A motor's encoder rides on the end of the shaft. Its body must not turn with the shaft, yet has to follow small wobble and end play without loading the encoder's bearings.

- Encoder: front face 37 across, 7.3 mm behind the motor's bearing boss; two M2.5 threads at radius 13.5, above and below the axis. Its hollow shaft is 17 across.
- Boss: two M3 threads at radius 35, left and right of the axis.
- A bearing retainer 54 across lies over the middle of the boss and stands 2.25 mm proud of it. Its three screw heads, 7 across on ears 11 across, are at radius 29.5, at 30, 150 and 270 degrees from the right-hand thread.
- On the left a plug reaches past the boss's face. Its near side is 40.8 mm from the axis.
- The body must be adjustable by at least 2 degrees each way, to align it with the motor's poles.
- No preload when fitted. 5,000 a year.

Stiff one way and soft the others means thin sheet on edge to the torque. The plate is 0.3 mm stainless spring steel 301, blanked and then bent.

A disc 37 mm across lies on the encoder's face, with a 19 mm bore round its 17 mm shaft. From it a 12 mm strip runs out to each side, steps 7 mm toward the boss and ends in a tab. Turning the body would have to bend the strips in their own plane, 12 mm deep. End play, tilt and wobble from side to side only flex them across 0.3 mm.

Wobble up and down is met only in part. It pushes both strips on edge, just as turning does, so the plate resists it and loads the encoder's bearings. The shaft's designer is therefore asked to hold the end that carries the encoder to 0.01 mm total runout against the bearing seats. The shaft then moves the body only 0.005 mm each way, to which the motor's bearings add their own runout. The plate still resists that much, so some load on the encoder's bearings remains.

With the sheet's thickness, the 7 mm step equals the 7.3 mm between the faces, so the plate sits without preload. At 12 mm wide the strips pass between the neighbouring screw heads. They step down 29 mm from the axis, 1.85 mm clear of the retainer. The tabs end at 40 mm, 0.8 mm short of the plug, and stay 0.5 mm clear of it when the plate is turned.

The tabs have slots of 3.2 x 6.4 mm across the strip. An M3 screw can shift 1.7 mm each way there, which turns the encoder by about 2.8 degrees.

The part in FreeCAD (millimetres):

```python
"""Spring plate."""

import FreeCAD as App
import Part
from FreeCAD import Vector

POST_X = 35
TETHER_T, TETHER_R, TETHER_STEP, TETHER_LEG_X, TETHER_END_X = 0.3, 1.2, 7, 29, 40  # the encoder's spring plate
TETHER_W, TETHER_D, TETHER_BORE, TETHER_SLOT, TETHER_HOLE = 12, 37, 19, (3.2, 6.4), 2.7
ENCODER_SCREW_R = 13.5


def section(points, y=0):
    """An outline parallel to the XZ plane, from points (x, z); a point's third number rounds that square corner."""
    corners = [Vector(p[0], y, p[1]) for p in points]
    arcs, ends = [], []
    for i, p in enumerate(points):
        corner = corners[i]
        if len(p) == 2:
            arcs.append(None)
            ends.append((corner, corner))
            continue
        radius = p[2]
        back = (corners[i - 1] - corner).normalize()
        ahead = (corners[(i + 1) % len(corners)] - corner).normalize()
        start, end = corner + back * radius, corner + ahead * radius
        centre = corner + (back + ahead) * radius
        middle = centre - (back + ahead).normalize() * radius
        arcs.append(Part.Arc(start, middle, end).toShape())
        ends.append((start, end))
    edges = []
    for i, arc in enumerate(arcs):
        edges.append(Part.LineSegment(ends[i - 1][1], ends[i][0]).toShape())
        if arc:
            edges.append(arc)
    return Part.Face(Part.Wire(edges))


def slot(x, y, width, length, height):
    """A slot along Y with round ends, standing on Z = 0."""
    r, h = width / 2, (length - width) / 2
    a, b = Vector(x + r, y - h, 0), Vector(x + r, y + h, 0)
    c, d = Vector(x - r, y + h, 0), Vector(x - r, y - h, 0)
    wire = Part.Wire([
        Part.LineSegment(a, b).toShape(),
        Part.Arc(b, Vector(x, y + length / 2, 0), c).toShape(),
        Part.LineSegment(c, d).toShape(),
        Part.Arc(d, Vector(x, y - length / 2, 0), a).toShape(),
    ])
    return Part.Face(wire).extrude(Vector(0, 0, height))


POST_HOLES = [(POST_X, 0), (-POST_X, 0)]
TETHER_HOLES = [(0, ENCODER_SCREW_R), (0, -ENCODER_SCREW_R)]


def make_spring_plate():
    """Stiff against turning and against a shift up or down, soft along the shaft and from side to side; it sits without preload,
    and its slots let the encoder be aligned. Z = 0 is the encoder's face; Z points to the boss, and Y is up."""
    t, r, leg, top = TETHER_T, TETHER_R, TETHER_LEG_X, TETHER_STEP
    half = [(leg + t / 2, 0, r + t), (leg + t / 2, top, r), (TETHER_END_X, top), (TETHER_END_X, top + t), (leg - t / 2, top + t, r + t), (leg - t / 2, t, r)]
    profile = section(half + [(-x, *rest) for x, *rest in reversed(half)], -TETHER_W / 2)
    plate = profile.extrude(Vector(0, TETHER_W, 0))
    plate = plate.fuse(Part.makeCylinder(TETHER_D / 2, t)).removeSplitter()

    holes = [Part.makeCylinder(TETHER_BORE / 2, top + t)]
    holes += [Part.makeCylinder(TETHER_HOLE / 2, top + t, Vector(x, y, 0)) for x, y in TETHER_HOLES]
    holes += [slot(x, y, TETHER_SLOT[0], TETHER_SLOT[1], top + t) for x, y in POST_HOLES]
    for hole in holes:
        plate = plate.cut(hole)
    return plate.removeSplitter()


result = make_spring_plate()
Part.show(result)
```
